Four of these are needed a year, one for each sprung knee and ankle of a walking robot, to join a keyed 12 mm shaft to two 8 mm bars and carry 44 N·m either way. From the shaft's axis, with y along the bars, the bars stand at x = ±41.5 mm with their ends at y = −14 mm, are full size over their lowest 18 mm, and are pushed sideways up to 78 mm out; two keys, 4 mm wide and 20 mm long, lie on the x axis with tops at 7.5 mm, between a circlip and a spacer 20 mm apart. At full deflection a carriage comes down to y = 6.9 mm: flat mounts over the bars, a flat block at 15.7 to 23.7 mm on either side, and over the shaft a loose round spring of 38 mm, its axis at y = 25.9 mm, or up to 0.4 mm lower as it hangs on its rods.

The difficulty is height: the shaft's radius is already 6 mm, and the carriage leaves only 6.9. I set the top at y = 6.7 and let the hub rise to 8 mm only where the round spring curves away. A channel 14 mm wide along the middle brings the hub down to 6.7 under the spring's lowest line. That alone is not enough: the heights above belong to a nearest setting of the carriage of 32.5 mm, and there the loose spring, hanging 0.4 mm low, reaches 6.5 and rubs on the base by up to 0.2 mm. The shaft leaves no metal to cut deeper, so I set the nearest setting, SOFTEST in the program, to 33 mm. This lifts the carriage by 0.6 mm at full deflection: the spring's axis stays at 26.5, and the hanging spring at 7.1, 0.4 mm clear of the base. The number alone holds nothing back: the carriage's nuts run in until they meet the leadscrews' bearings next to the joint. I have therefore asked the leadscrews' designer to move these bearings and their supports out by 0.5 mm, and with them the screws' shoulders and the supports' places in the plates. Hollows of 6 mm radius at x = ±20 give the block room at the ends of its travel.

The sockets are 20.7 mm deep and grip the bars over 18 mm. At 44 N·m, with the carriage 78 mm out, each bar brings about 21 N·m into its own, if they share the load, which presses on the ends of that grip with some 56 MPa. With the carriage's axis at 26.5 mm the same torque takes 1660 N instead of 564, and the pressure is 66 MPa, or 133 if one bar takes it all. The keys, two counted as one and a half, press at about 160 MPa. 7075-T6 suits both, milled and then broached on two sides.

With no height above the shaft, its M4 set screw comes from below through 12 mm of metal. The bars have set screws from the side. Triangular windows lighten the wings and leave 3 mm beside each socket.

The model, in build123d:

```python
"""Leg arm base."""

import math
from build123d import *

SHAFT = 12
KEY = 4
KEY_TOP = 7.8
SOFTEST = 33  # the carriage's nearest setting: the idle spring clears the base even when it hangs 0.4 low
MOUNT = 38
MOUNT_THICK = 13
PIVOT_BLOCK = 8
SPIGOT_HEIGHT = 11.35
BAR = 8
BAR_LENGTH = 111
BASE_THICK = 20


class Mechanism:
    """The sizes in which the hip's spring mechanism differs from that of knee and ankle."""

    def __init__(self, name, travel, rate, stiffest, turns, strip):
        self.name, self.travel, self.rate, self.stiffest, self.turns, self.strip = name, travel, rate, stiffest, turns, strip
        self.spring = SPIGOT_HEIGHT + travel
        self.mount = PIVOT_BLOCK / 2 + self.spring
        self.bar = self.mount + MOUNT_THICK / 2
        self.tie = stiffest + MOUNT / 2
        self.swing = math.degrees(math.asin(travel / SOFTEST))


LEG = Mechanism("Leg", travel=19.65, rate=29.76, stiffest=78, turns=19, strip=0.575)
LEG_BASE_TOP = 6.7
LEG_BASE_BACK = 18
LEG_HUB, SPRING_RELIEF = (9, 8), 14  # the hub's upper corner; the width of the channel under the idle spring in the softest full swing


def polar(radius, angle, about=(0, 0)):
    return about[0] + radius * math.cos(math.radians(angle)), about[1] + radius * math.sin(math.radians(angle))


def pair(x, y):
    return [(-x, y), (x, y)]


def tangents(circles):
    """For each circle (x, y, r), the direction of the normal where the line to the next one leaves it."""
    return [math.degrees(math.atan2(b[1] - a[1], b[0] - a[0]) - math.acos((a[2] - b[2]) / math.dist(a[:2], b[:2])))
            for a, b in zip(circles, circles[1:] + circles[:1])]


def outlined(*circles):
    """The face inside a line that runs anticlockwise round circles (x, y, r): r < 0 is a hollow, 0 a sharp corner."""
    normals, edges = tangents(circles), []
    for k, (x, y, r) in enumerate(circles):
        arrive, leave, after = normals[k - 1], normals[k], circles[(k + 1) % len(circles)]
        if r:
            turn = (leave - arrive) % 360 if r > 0 else -((arrive - leave) % 360)
            edges.append(Edge.make_three_point_arc(*[polar(r, arrive + turn * t, (x, y)) for t in (0, 0.5, 1)]))
        edges.append(Edge.make_line(polar(r, leave, (x, y)), polar(after[2], leave, after)))
    return Face(Wire(edges))


def window(corners, radius):
    """A polygon with rounded corners."""
    outline = Wire.make_polygon(corners)
    face = Face(outline)
    face = face if face.normal_at().Z > 0 else Face(Wire.make_polygon(corners[::-1]))
    return face.fillet_2d(radius, face.vertices())


def bore(d, depth, at, along):
    return Solid.make_cylinder(d / 2, depth, Plane(at, z_dir=along))


BAR_SCREW_AT = {"Hip": 2, "Leg": -4}


def arm_base(mechanism, profile, screw_way, screw_wall):
    """Keyed to the joint shaft on both sides; the bars stand along +y on the floors of their holes. The shaft's set screw comes from screw_way."""
    with BuildPart() as base:
        with BuildSketch():
            add(profile)
            Circle(SHAFT / 2, mode=Mode.SUBTRACT)
            Rectangle(2 * KEY_TOP, KEY, mode=Mode.SUBTRACT)
        extrude(amount=BASE_THICK / 2, both=True)
        for x in (-mechanism.bar, mechanism.bar):
            add(bore(BAR, BAR_LENGTH, (x, mechanism.tie, 0), (0, -1, 0)), mode=Mode.SUBTRACT)
            add(bore(4, BASE_THICK / 2, (x, BAR_SCREW_AT[mechanism.name], 0), (0, 0, 1)), mode=Mode.SUBTRACT)
        add(bore(4, screw_wall, (0, 0, 0), (0, screw_way, 0)), mode=Mode.SUBTRACT)
    return base.part


def leg_base_profile():
    half, top = LEG.bar + MOUNT_THICK / 2, LEG_BASE_TOP
    right = [(half - 7, 7 - LEG_BASE_BACK, 7), (half, top, 0), (31, top, 0), (20, top, -6), (*LEG_HUB, 0)]
    with BuildSketch(mode=Mode.PRIVATE) as profile:
        add(outlined(*right, *[(-x, y, r) for x, y, r in right[::-1]]))
        add([window([(side * 17, -14), (side * 34.5, -14), (side * 34.5, 5)], 3.2) for side in (-1, 1)], mode=Mode.SUBTRACT)
        with Locations(*pair(12.5, -9)):
            Circle(3.5, mode=Mode.SUBTRACT)
    return profile.sketch


with BuildPart() as base:
    add(arm_base(LEG, leg_base_profile(), -1, LEG_BASE_BACK))
    with Locations((0, LEG_BASE_TOP)):
        Box(2 * LEG.mount, MOUNT, SPRING_RELIEF, align=(Align.CENTER, Align.MIN, Align.CENTER), mode=Mode.SUBTRACT)

result = base.part
```
